All cables of an ROV's electronics housing enter through its rear cap. Sizes in mm from the housing's axis.
- Seat: a flange 114.3 outside with an 84 opening, a face O-ring between 91 and 97 across, and six M3 threads on a 108 circle, the first at 30°.
- The cap's outer face must lie 6 above the seat, flush with the cradle around it, whose bore is 114.6.
- It takes 13 bolts M10, with heads 17.5 across and nuts 14 across flats, and two M12 for the power cables, with heads 18 across and nuts 16 across flats. The nuts sit inside the opening.
- Each bolt seals under its head on an O-ring of 1.5 cord, 10 or 12 inside.
- 100 m of sea water: 1.0 MPa.
- 500 a year.

Fifteen heads must fit over an 84 mm opening. Ten holes on a circle of 33.5 mm radius leave 0.4 mm between the nuts' corners and the opening. Five more at 16 mm radius, turned by half a step, fall between them. The power bolts take two neighbouring inner holes, and their heads clear each other by 0.8 mm.

Is 6 mm enough? A plain disc of 42 mm radius sees 1.24 × 1.0 × (42/6)² = 61 MPa at its centre. Between the two M12 holes, where the recesses leave little metal, it comes to about 230 MPa. 6061-T6 yields at 276 MPa, so it holds on paper and needs a pressure test; there is no room for another hole.

The disc is turned, drilled and hard anodised. A flat recess round each hole, 1.15 mm deep, squeezes the 1.5 mm cord by 23% and lets the head sit on metal.

The model, in CadQuery:

```python
"""Penetrator cap."""

from math import cos, radians, sin
import cadquery as cq

CLEAR = {3: 3.4, 10: 10.2, 12: 12.2}
MAIN = dict(outside=114.3, circle=108)
CAP_T = 6
PORT_RINGS = (33.5, 16)  # ten and five holes in this cap, one for each battery pole among them
PORT_SEAT, PORT_SEAT_W = 1.15, 2
POWER_GLAND = dict(thread=12)


def polar(radius, angle):
    return radius * cos(radians(angle)), radius * sin(radians(angle))


def ring(radius, count, start=0):
    return [polar(radius, start + 360 * k / count) for k in range(count)]


PORTS = ring(PORT_RINGS[0], 10) + ring(PORT_RINGS[1], 5, 18)
POWER_PORTS = PORTS[-2:]


def by_thread(ports):
    return {10: [p for p in ports if p not in POWER_PORTS], POWER_GLAND["thread"]: POWER_PORTS}


def bolt_circle(size):
    return ring(size["circle"] / 2, 6, 30)


size = MAIN

part = (
    cq.Workplane("XY")
    .circle(size["outside"] / 2)
    .extrude(CAP_T)
    .faces(">Z")
    .edges()
    .chamfer(0.5)
    .faces(">Z")
    .workplane(origin=(0, 0, CAP_T))
    .pushPoints(bolt_circle(size))
    .hole(CLEAR[3])
)

for stem, spots in by_thread(PORTS).items():
    part = (
        part.faces(">Z")
        .workplane(origin=(0, 0, CAP_T))
        .pushPoints(spots)
        .cboreHole(CLEAR[stem], stem + 2 * PORT_SEAT_W, PORT_SEAT)
    )

result = part
```
